The buyer of a linear actuator bolts a NEMA 23 motor to this part: a 38.1 mm pilot, and four M5 screws on a 47.14 mm square that come from the motor's side. Behind it stands a hollow housing, 65 × 54 mm, held by four M4 cap screws at (±15, ±19.5) mm from the shaft's axis and lined up by two 3 mm dowels at (±28, −5), which stand 5 mm out of it. The motor covers the M4 screws, whose heads are 7 mm across and 4 mm high, and its 20.6 mm shaft must reach a coupling that starts 12 mm behind the motor's face; 1,000 a year.

Two hole patterns have to share one plate, and the pilot must sit true to the dowels. That calls for milling, here from 6061-T6, anodised.

The plate is 65 mm square, which covers the motor's square and the housing's width. It is 10 mm thick: enough for two diameters of M5 thread, and it leaves 2 mm to the coupling.

The pilot is a 38.2 mm through-hole with a 0.5 mm lead-in, so the motor centres itself and its shaft has free passage.

The housing's screws go in from the motor's side. Their counterbores, 8 mm wide and 4.5 mm deep, sink the 4 mm heads below the face, so the motor sits flat. They leave 1.5 mm of wall to the pilot, 1 mm at its lead-in, and 3 mm to the M5 threads, which is tight but carries little. The dowel holes behind are a slip fit, 6.5 mm deep.

The part in build123d (millimetres):

```python
"""Motor flange. The motor's face lies at x = 0."""

from build123d import *

SIDES = (1, -1)
EDGE_BREAK = 0.3
LEAD_IN = 0.5
M5 = (5, 0.8, 4.2)
M4_CLEAR = 4.5
M4_BORE = 8  # counterbore for a cap screw
DOWEL_D = 3
DOWEL_DEPTH = 6.5
DOWEL_SLIP = 3.02
HOUSING_SCREW = (15, 19.5)
HOUSING_SCREWS = [(s * HOUSING_SCREW[0], t * HOUSING_SCREW[1]) for s in SIDES for t in SIDES]
HOUSING_DOWEL = (28, -5)
HOUSING_DOWELS = [(s * HOUSING_DOWEL[0], HOUSING_DOWEL[1]) for s in SIDES]
FLANGE_T, FLANGE_W, FLANGE_R, FLANGE_SINK = 10, 65, 3, 4.5
NEMA_PILOT = 38.2
NEMA_SQUARE = 47.14
MOTOR_SCREWS = [(s * NEMA_SQUARE / 2, t * NEMA_SQUARE / 2) for s in SIDES for t in SIDES]


def across(x, way=1):
    """The plane across the axis at x, facing +x or -x."""
    return Plane(origin=(x, 0, 0), x_dir=(0, way, 0), z_dir=(way, 0, 0))


def spots(x, points, way=1):
    """Places on a face across the axis, for points (y, z)."""
    return [across(x, way).location * Pos(way * y, z) for y, z in points]


def dowel_hole(d):
    Hole(d / 2, DOWEL_DEPTH)
    CounterSinkHole(d / 2, DOWEL_D / 2 + EDGE_BREAK, 1, 90)


with BuildPart() as flange:
    with BuildSketch(Plane.YZ):
        RectangleRounded(FLANGE_W, FLANGE_W, FLANGE_R)
    extrude(amount=FLANGE_T)
    with Locations(across(0, -1)):
        CounterSinkHole(NEMA_PILOT / 2, NEMA_PILOT / 2 + LEAD_IN, None, 90)
    with Locations(*spots(0, MOTOR_SCREWS, -1)):
        Hole(M5[0] / 2)
    with Locations(*spots(0, HOUSING_SCREWS, -1)):
        CounterBoreHole(M4_CLEAR / 2, M4_BORE / 2, FLANGE_SINK)
    with Locations(*spots(FLANGE_T, HOUSING_DOWELS)):
        dowel_hole(DOWEL_SLIP)

result = flange.part
```
